A small camera looks out through a robot's upper panel. This part frames it, holds it, and hides the routed edge of the panel's hole. The panel is 3 mm ABS, curved about an upright axis with an outer radius of 280 mm. The hole is 54 mm wide and 38 mm high, with 10 mm corner radii. Take as datum the hole's middle on the outer surface. The camera's board weighs 14 g and is 38 × 28 mm; its front lies 14 mm behind the datum. It has two 2.4 mm holes, 28 mm apart on a level line. The lens is 14 mm in diameter and ends level with the datum. The part is fitted from outside and mustn't show screws. Indoor use, occasional wiping. We build 300 robots a year, with one camera each.

Curved seat, collar and screw bosses in one small piece suit a moulding. It is black ABS, which bonds to the ABS panel, so no screw shows.

The flange is 62 × 46 mm and laps the hole's edge by 4 mm all round. Its back follows the 280 mm radius, and it stands 1.4 mm proud. A collar enters the hole about 0.6 mm loose on each side; the 0.7 mm round at its root takes up that play and centres the part.

Two bosses reach back 14 mm to the board, with pilot holes for 2.2 mm self-tapping screws. They taper from 5.1 to 4.6 mm, so they leave the mould. The collar is hollow, which avoids a thick lump that would sink.

The lens opening is 14.6 mm. It flares at 45° to 17 mm at the front, as the lens lies 1.4 mm behind the face.

The part in CadQuery (millimetres):

```python
"""Camera bezel."""

import cadquery as cq

DRUM_R, WALL = 280, 3
CAMERA_W = 62
CAMERA_H = 46
CAMERA_R = 14
CAMERA_LAP = 4


def grid(pitch, at=(0, 0)):
    """The two or four holes of a pattern."""
    return sorted({(at[0] + s * pitch[0] / 2, at[1] + t * pitch[1] / 2) for s in (-1, 1) for t in (-1, 1)})


def rounded(w, h, r):
    """A rectangle with round corners."""
    return cq.Sketch().rect(w, h).vertices().fillet(r)


def drum(radius, proud):
    """A drum whose face lies so far above z = 0."""
    return cq.Workplane("XZ", origin=(0, 50, proud - radius)).circle(radius).extrude(100)


def roots(face):
    """The edges where walls, ribs and bosses stand on this face."""
    return [edge for wire in face.innerWires() for edge in wire.Edges()]


def flange_back(bezel):
    """The face with which a bezel lies on the drum."""
    return bezel.faces("%CYLINDER").faces("<Z").val()


LENS_D, CAMERA_BACK, CAMERA_PITCH, CAMERA_PROUD = 14, 14, 28, 1.4  # board camera with an M12 lens
CAMERA_PLAY, CAMERA_ROOT_R, CAMERA_FLOOR = 0.7, 0.7, 1.2  # the round at the spigot's root centres the bezel in the panel's hole

width, height, radius = CAMERA_W - 2 * (CAMERA_LAP + CAMERA_PLAY), CAMERA_H - 2 * (CAMERA_LAP + CAMERA_PLAY), CAMERA_R - CAMERA_LAP - CAMERA_PLAY / 2

spigot = (
    cq.Workplane("XY", origin=(0, 0, 1.5))
    .placeSketch(rounded(width + 0.3, height + 0.3, radius))
    .extrude(-1.5 - 2 * WALL, taper=1)
)
pocket = (
    cq.Workplane("XY", origin=(0, 0, -2 * WALL))
    .placeSketch(rounded(width - 3, height - 3, radius - 1.5))
    .extrude(2 * WALL - CAMERA_FLOOR, taper=1)
)

bezel = (
    cq.Workplane("XY", origin=(0, 0, -WALL))
    .placeSketch(rounded(CAMERA_W, CAMERA_H, CAMERA_R))
    .extrude(2 * WALL, taper=1)
    .cut(drum(DRUM_R, 0))
    .union(spigot)
    .intersect(drum(DRUM_R + CAMERA_PROUD, CAMERA_PROUD))
)
bezel = bezel.newObject(roots(flange_back(bezel))).fillet(CAMERA_ROOT_R)
bezel = bezel.cut(pocket)

for x, y in grid((CAMERA_PITCH, 0)):
    foot = cq.Vector(x, y, -CAMERA_BACK)
    bezel = bezel.union(cq.Workplane(obj=cq.Solid.makeCone(2.3, 2.55, CAMERA_BACK - 1, foot)))
    bezel = bezel.cut(cq.Workplane(obj=cq.Solid.makeCone(0.9, 0.78, CAMERA_BACK - 1.5, foot)))

bezel = bezel.faces("|Z").faces(">Z").edges().fillet(CAMERA_ROOT_R)

result = (
    bezel.copyWorkplane(cq.Workplane("XY", origin=(0, 0, CAMERA_PROUD)))
    .pushPoints([(0, 0)])
    .cskHole(LENS_D + 0.6, LENS_D + 3, 90)
)
```
